A cam moves a two-pole breaker through a side-mounted steel pin. The part wanted here carries that pin and swings both toggles. Origin is the toggle axis at the breaker's middle; dimensions are in mm.

- Pivots: a 4 diameter nylon stub at each side. Breaker faces are at ±17.8 and pivot-plate faces at ±19.3. A screw boss of radius 3.75 fills the gap between them at each side, centred 9.7 from the axis toward the 40° swing and 1 below it.
- Nylon tie bar: 33 long, 4.8 wide, between radii 9.2 and 12.7. Drive it both ways and keep it from lifting off the toggles.
- Pin: 4 diameter, parallel to the axis at radius 16, running from 5.3 to 43.3 on one side.
- Swing: 40° one way from upright, 42° the other. The breaker's front is 4 above the axis, with a round hump of radius 7.7 about the axis.
- Worst load: 167 N near the pin's free end, when a hand forces a jammed drive.
- Volume: 100,000 yearly; dry cabinet.

The pin hangs well outside the breaker, so the yoke needs wide-set pivots and a stiff top. I stamp it from 1.2 mm DC01 steel, which also lets the steel pin be welded directly to it.

Two arms run down the breaker's sides with 0.15 mm of clearance on each face. They are 8.4 mm wide and can't be wider: at 40° they pass the screw bosses by 9.7 x cos 40° + 1 x sin 40° - 4.2 - 3.75 = 0.12 mm. Their 4.2 mm eyes turn on the stubs. Taking the pin load on the arms alone, the nearer eye carries 167 x (41.3 + 18.55) / 37.1 = 269 N, or 269 / (4 x 1.2) = 56 MPa of bearing pressure.

Across the top, 29 mm of the web is folded into a channel 5 mm wide inside. It stiffens the web and traps the tie bar. Its sides end at radius 9.7, which clears the breaker's front and hump at full swing. Reliefs 1.3 mm long separate the channel folds from the arm bends. The flat top, at radius 14, seats the pin.

CAD program (CadQuery, mm):

```python
"""Yoke."""

import cadquery as cq

POLE = 17.8
YOKE_T, YOKE_R, YOKE_TOP, YOKE_SKIRT, YOKE_GAP, YOKE_L, YOKE_EYE, YOKE_RELIEF = 1.2, 0.6, 14, 9.7, 5, 29, 4.2, 1.3
YOKE_ARM, YOKE_FLAT = POLE + 0.15, YOKE_GAP - 2 * YOKE_R
STUB = 4


def strip(plane, x, foot, width):
    """Sheet bent into a U, open downward, with its inner walls at -x and x."""
    outer = x + YOKE_T
    bend = YOKE_R + YOKE_T
    return (
        cq.Workplane(plane)
        .moveTo(-outer, foot)
        .lineTo(-outer, YOKE_TOP - bend)
        .tangentArcPoint((-outer + bend, YOKE_TOP), relative=False)
        .lineTo(outer - bend, YOKE_TOP)
        .tangentArcPoint((outer, YOKE_TOP - bend), relative=False)
        .lineTo(outer, foot)
        .lineTo(x, foot)
        .lineTo(x, YOKE_TOP - bend)
        .tangentArcPoint((x - YOKE_R, YOKE_TOP - YOKE_T), relative=False)
        .lineTo(-x + YOKE_R, YOKE_TOP - YOKE_T)
        .tangentArcPoint((-x, YOKE_TOP - bend), relative=False)
        .lineTo(-x, foot)
        .close()
        .extrude(width / 2, both=True)
    )


outline = (
    cq.Workplane("XY")
    .box(2 * YOKE_EYE, YOKE_TOP + YOKE_EYE, 4 * POLE, centered=(True, False, True))
    .translate((0, -YOKE_EYE, 0))
    .edges("|Z and <Y")
    .fillet(4)
    .cut(cq.Workplane("XY").circle(STUB / 2 + 0.1).extrude(2 * POLE, both=True))
)

reliefs = (
    cq.Workplane("XY")
    .pushPoints([(side * (YOKE_FLAT + YOKE_EYE) / 2, YOKE_TOP) for side in (-1, 1)])
    .box(YOKE_EYE, 4 * YOKE_T, YOKE_L + 2 * YOKE_RELIEF)
)

yoke = (
    strip("ZY", YOKE_ARM, -YOKE_EYE, 2 * YOKE_EYE)
    .intersect(outline)
    .cut(reliefs)
    .union(strip("XY", YOKE_GAP / 2, YOKE_SKIRT, YOKE_L))
)

result = yoke
```
